Between a valve's stem and its domed metal diaphragm, 0.1 mm thick, sits a loose piece that passes on the stem's push but not its turning. It slides 0.6 mm in a 10 mm bore of the steel bonnet; with the valve open and the bonnet's underside as datum, the foil's top lies at 0.7 mm and the stem's flat end, 9.8 mm across, at 7.7 mm. When shut, the foil must press evenly on a seat ring from 4.6 to 6.5 mm in diameter without being creased. In one valve of the ten in each cabinet a 4 mm rod replaces the stem and pushes with 290 N; no gas reaches this side, the room is at 10 to 40 °C, and 2,000 pieces are needed a year.

If the stem touched the foil it would twist and score it at every turn. A separate plastic piece lets the stem slip on its back while its front rests still on the foil. PEEK slides on steel and is strong enough for the 4 mm rod: its 290 N gives 290 / 12.6 = 23 MPa, well under its strength.

The front is a crown of 40 mm radius over 8.9 mm. The dome rolls onto it bit by bit as the valve shuts, where a flat face would bend the foil sharply at its rim. The crown covers the whole 6.5 mm seat ring.

At 7 mm high the piece fills the space between foil and stem. Its diameter of 9.9 mm leaves 0.1 mm of play in the bore, and the height keeps it from tipping. Both rims have 0.5 mm chamfers. It is turned from rod, crown first.

CAD program (build123d, mm):

```python
"""Button. The middle of its crown lies on z = 0, which is 0.7 mm above the bonnet's underside when the valve is open; z points to the stem."""

import math
from build123d import *

CROWN = 40
BUTTON_D = 10
BUTTON_H = 7
BUTTON_EDGE = 0.5
BUTTON_FACE = BUTTON_D - 0.1 - 2 * BUTTON_EDGE
CROWN_H = CROWN - math.sqrt(CROWN ** 2 - (BUTTON_FACE / 2) ** 2)

r, face = BUTTON_FACE / 2 + BUTTON_EDGE, BUTTON_FACE / 2
with BuildPart() as button:
    with BuildSketch(Plane.XZ):
        with BuildLine():
            RadiusArc((face, CROWN_H), (0, 0), CROWN)
            Polyline((face, CROWN_H), (r, CROWN_H + BUTTON_EDGE), (r, BUTTON_H - BUTTON_EDGE), (face, BUTTON_H), (0, BUTTON_H), (0, 0))
        make_face()
    revolve(axis=Axis.Z)

result = button.part
```
